- Job: the top of a palletizer's welded base. It carries a robot's pedestal and a control cabinet.
- Datum: the robot's vertical axis; x runs to the rear.
- Frame below: upright plates whose outer faces lie at x = −750 and 510 and y = ±290; two 8 mm cross ribs centred on x = ±160. All are welded to this part.
- Pedestal above: eight M10 screws at (±135, ±60) and (±60, ±135), reaching 10 mm below its foot plate.
- Cabinet above: M6 screws from below at x = −640, −420 and 10, y = ±190.
- Two sensor cables pass at (176, 140) in a grommet for a 20 mm hole.
- Load: 1,108 Nm of tilting moment from the pedestal, in any direction.
- Indoor use, painted with the frame. 120 a year.

The part must join a frame, a pedestal and a cabinet, and hold the pedestal's screws without loose nuts underneath.

- **Form:** one flat S235 plate, 1,260 x 580 x 10 mm, laser cut. It ends flush with the frame's outer faces; the fillet welds run in the corners underneath.
- **Thickness:** 10 mm gives the M10 screws a full diameter of thread. The outermost screws stand √(135² + 60²) = 148 mm from the axis. When 1,108 Nm tilts the pedestal straight away from one of them, it pulls 1,108,000 × 148 / (4 × 135² + 4 × 60²) = 1.9 kN, light work for that thread.
- **Holes:** eight for the M10 threads, six of 6.6 mm for the cabinet's screws and one of 20 mm for the grommet. All are cut with the outline, so their positions need no marking out. The grommet's hole comes within 2 mm of the rear face of the rib at x = 160, where a fillet weld would run into it, so that face stays unwelded from y = 120 to 160. The weld on the rib's front face runs on there and holds it. The program notes the gap beside the hole's place, for the weld drawing.
- **Edge:** the top outline is broken by 0.3 mm, since paint thins on a sharp edge and hands touch it.

The model, in CadQuery:

```python
"""Deck."""

import cadquery as cq

CLEARANCE = {3: 3.4, 4: 4.5, 5: 5.5, 6: 6.6, 8: 9, 10: 11, 12: 13.5, 16: 18}
EDGE_BREAK = 0.3  # free cut edges of base and cabinet are dressed so with a flap disc, before welding and coating
BASE_FRONT, BASE_REAR, BASE_HALF = -750, 510, 290
DECK_T = 10
DECK_GROMMET = (176, 140)  # weld drawing: no weld on the rear face of the rib at x = 160 from y = 120 to 160, to keep clear of this hole
SOLE_PITCH = 270
SOLE_BOLTS = [(a * u, b * v) for u, v in ((SOLE_PITCH / 2, 60), (60, SOLE_PITCH / 2)) for a in (1, -1) for b in (1, -1)]
FLOOR_BOLTS = [(x, y) for x in (-640, -420, 10) for y in (-190, 190)]


def dress(edges, size):
    """Breaks cut edges; a size of 0 leaves the piece as laser or saw cut it."""
    return edges.chamfer(size) if size else edges.end()


broken = EDGE_BREAK

deck = (
    cq.Workplane("XY")
    .moveTo((BASE_FRONT + BASE_REAR) / 2, 0)
    .rect(BASE_REAR - BASE_FRONT, 2 * BASE_HALF)
    .pushPoints(SOLE_BOLTS).circle(10 / 2)
    .pushPoints(FLOOR_BOLTS).circle(CLEARANCE[6] / 2)
    .pushPoints([DECK_GROMMET]).circle(20 / 2)
    .extrude(DECK_T)
)
deck = dress(deck.edges(">Z and %LINE"), broken)

result = deck
```
